- Closes the right side and right rear corner of a cleaning robot, from 20 mm above the floor up to its shell. It carries only scuffs.
- Datum: the floor under the machine's middle; x right, y forward.
- Shell foot at 138 mm height: x 249, rear y −250, corner R92, wall 3.5 mm. It needs locating.
- Base plate: top at 124 mm, M4 threads at (236, 72), (236, −128), (90, −235).
- Wheel cover: reaches x 240 between y −103 and 53, through the skirt's top.
- Bumper: its end rests at y 90 to 97 and slides 20 mm back outside the skirt; inner face x 251.4 or more.
- Squeegee, behind y −175: sweeps up to 98 mm height, and to 105 mm within x 95.
- Suction hose: swings 56 mm each side of centre.
- 2,000 a year.

A cover with a rounded corner, a ledge and bosses justifies a mould at this volume, and ABS takes scuffs. The wall is about 3 mm and leans 1°, wider at the foot, so the part draws straight up and down without slides.

The frame's uprights bear the shell's weight; its foot only meets a ledge at the skirt's top. A lip on it, 3 mm high, stands 0.6 mm inside the shell's wall and locates it. Three bosses reach down from the ledge to the base plate, so the screws don't bend it. The ledge is notched to x 241.2 round the wheel cover.

Behind the wheel the lower edge rises to 101 mm over the squeegee, and to 108 mm near the hose, where the squeegee comes higher. The rear end stops 66 mm from the centre plane, 10 mm clear of the hose.

The front end stands at y 82 to 88, and the bumper slides over it with about 2 mm to spare. Both ends lean 3°, because the mould's halves shut along them.

The part in FreeCAD (millimetres):

```python
"""Skirt right."""

import math

import FreeCAD as App
import Part
from FreeCAD import Vector

SHELL_WALL = 3.5
SHUT_OFF = 3  # degrees: the ends of skirts and bumper lean, as their moulds' halves shut along them
SHELL = [(138, 249, -250, 247, 92, 108), (540, 227, -225, 217, 82, 94)]
SHELL_FOOT = SHELL[0][0]
STEP_Y = 90
SKIRT = [(20, 251.5, -259, 250, 97, 112), (126, 249.6, -257, 248, 96, 111), (138, 247.5, -250, 246, 92, 108)]
SKIRT_ROOM = [(10, 248.7, -256.2, 247, 94, 109), (125, 246.6, -254, 245, 93, 108), (135, 244.8, -248, 243, 90, 106)]
SKIRT_ARCH, SKIRT_END, SKIRT_GAP, SKIRT_LEDGE = 101, -134, 66, (229, -226, 300, 75, 20)
SKIRT_RELIEF = (95, 125, 7)  # next to the hose the arch rises, over the nuts of a raised squeegee that rolls: to which x, its run-out, its height
SKIRT_SCREWS, SKIRT_NOTCH = [(236, 72), (236, -128), (90, -235)], (241.2, -110, 60)  # the ledge is notched for the wheel arch
CHASSIS_Z, CHASSIS_T = 119, 5
DECK_LEVEL = CHASSIS_Z + CHASSIS_T
CLEAR = {3: 3.4, 4: 4.5, 5: 5.5, 6: 6.6, 8: 9, 10: 11}  # clearance holes


def at_x(x):
    """Sketch plane (y, z); it extrudes toward +x."""
    return App.Placement(Vector(x, 0, 0), App.Rotation(Vector(1, 1, 1), 120))


def at_y(y):
    """Sketch plane (x, z); it extrudes toward -y."""
    return App.Placement(Vector(0, y, 0), App.Rotation(Vector(1, 0, 0), 90))


def at_z(z):
    return App.Placement(Vector(0, 0, z), App.Rotation())


def prism(place, face, length):
    """The face, drawn in XY, extruded and put on its sketch plane."""
    solid = face.extrude(Vector(0, 0, length))
    solid.Placement = place
    return solid


def outline(points):
    """A closed polygon; a third number rounds that corner."""
    corners = []
    for before, here, after in zip(points[-1:] + points[:-1], points, points[1:] + points[:1]):
        p = Vector(here[0], here[1], 0)
        if len(here) < 3 or not here[2]:
            corners.append((p, None, p))
            continue
        u = (Vector(before[0], before[1], 0) - p).normalize()
        v = (Vector(after[0], after[1], 0) - p).normalize()
        half = u.getAngle(v) / 2
        reach = here[2] / math.tan(half)
        middle = (u + v).normalize() * (here[2] / math.sin(half) - here[2])
        corners.append((p + u * reach, p + middle, p + v * reach))
    edges = []
    for (a, mid, b), (c, _, _) in zip(corners, corners[1:] + corners[:1]):
        if mid is not None:
            edges.append(Part.Arc(a, mid, b).toShape())
        if (c - b).Length > 1e-6:
            edges.append(Part.LineSegment(b, c).toShape())
    return Part.Face(Part.Wire(edges))


def plate(u0, u1, v0, v1, radius=0):
    return outline([(u0, v0, radius), (u1, v0, radius), (u1, v1, radius), (u0, v1, radius)])


def rim(half, rear, front, r_rear, r_front, inset=0):
    half, rear, front, r_rear, r_front = half - inset, rear + inset, front - inset, r_rear - inset, r_front - inset
    return outline([(-half, rear, r_rear), (half, rear, r_rear), (half, front, r_front), (-half, front, r_front)])


def hull(rows):
    """A ruled loft through the rows. Its sides are true planes."""
    levels = []
    for z, half, rear, front, r_rear, r_front in rows:
        corners = [
            (half - r_rear, rear + r_rear, r_rear, 270),
            (half - r_front, front - r_front, r_front, 0),
            (r_front - half, front - r_front, r_front, 90),
            (r_rear - half, rear + r_rear, r_rear, 180),
        ]
        levels.append([Part.makeCircle(r, Vector(x, y, z), Vector(0, 0, 1), a, a + 90) for x, y, r, a in corners])

    def start(arc):
        return arc.valueAt(arc.FirstParameter)

    def end(arc):
        return arc.valueAt(arc.LastParameter)

    faces = []
    for arcs in (levels[0], levels[-1]):
        edges = []
        for a, b in zip(arcs, arcs[1:] + arcs[:1]):
            edges += [a, Part.makeLine(end(a), start(b))]
        faces.append(Part.Face(Part.Wire(edges)))
    for under, over in zip(levels, levels[1:]):
        for k in range(4):
            faces += Part.makeRuledSurface(under[k], over[k]).Faces
            side = [end(under[k - 1]), start(under[k]), start(over[k]), end(over[k - 1])]
            faces.append(Part.Face(Part.makePolygon(side + side[:1])))
    shell = Part.Shell(faces)
    if shell.Volume < 0:  # its faces look inward
        shell.reverse()
    return Part.makeSolid(shell)


def blended(body, radius, z):
    """The body with its level edges at that height rounded."""
    return body.makeFillet(radius, [e for e in body.Edges if abs(e.CenterOfMass.z - z) < 0.01 and e.BoundBox.ZLength < 0.01])


def cores(places, z0, z1, d):
    """Moulded holes from their mouth at z0: d across at half their depth, with draft."""
    lean = (z1 - z0) / 200
    return [Part.makeCone(d / 2 + lean, d / 2 - lean, z1 - z0, Vector(x, y, z0)) for x, y in places]


def studs(places, z0, z1, d):
    """Round bosses that are d across at z0 and widen toward their root at z1, for draft."""
    grown = d / 2 + (z1 - z0) / 55
    return [Part.makeCone(d / 2, grown, z1 - z0, Vector(x, y, z0)) for x, y in places]


def leaning(point, z, way=1):
    """The point at that height on a shut-off edge through the given one."""
    return (point[0] + way * (z - point[1]) * math.tan(math.radians(SHUT_OFF)), z)


def skirt_cuts():
    """The arch over the squeegee and the two drafted ends of the right skirt."""
    near, far, rise = SKIRT_RELIEF
    return [
        prism(at_y(-200), outline([(0, 0), (far, 0), (far, SKIRT_ARCH), (near, SKIRT_ARCH + rise, 30), (0, SKIRT_ARCH + rise)]), 200),
        prism(at_x(-400), outline([(SKIRT_END + 5, 0), (SKIRT_END - 22, SKIRT_ARCH, 20), (-400, SKIRT_ARCH), (-400, 0)]), 800),
        prism(at_x(-400), outline([*[leaning((STEP_Y - 2, SHELL_FOOT), z) for z in (0, 160)], (400, 160), (400, 0)]), 800),
        prism(at_y(400), outline([*[leaning((SKIRT_GAP, SHELL_FOOT), z, -1) for z in (0, 160)], (-400, 160), (-400, 0)]), 800),
    ]


def make_skirt_right():
    foot = SHELL[0][1:]
    skirt = hull(SKIRT).cut(hull(SKIRT_ROOM))
    skirt = blended(skirt, 1.5, SKIRT_ROOM[2][0])
    ring = prism(at_z(SHELL_FOOT), rim(*foot, SHELL_WALL + 0.6), 3)  # locates the shell
    ring = ring.cut(prism(at_z(SHELL_FOOT), rim(*foot, SHELL_WALL + 2.6), 3))
    skirt = skirt.fuse(ring)
    skirt = skirt.cut(prism(at_z(SHELL_FOOT - 5), rim(*SKIRT_LEDGE), 10))
    skirt = skirt.cut(prism(at_z(SHELL_FOOT - 5), plate(0, *SKIRT_NOTCH, 4), 10))
    skirt = skirt.fuse(studs(SKIRT_SCREWS, DECK_LEVEL, SHELL_FOOT - 1, 9))
    skirt = skirt.cut(cores(SKIRT_SCREWS, DECK_LEVEL, SHELL_FOOT, CLEAR[4] + 0.2))
    for tool in skirt_cuts():
        skirt = skirt.cut(tool)
    return skirt.removeSplitter()


result = make_skirt_right()
Part.show(result)
```
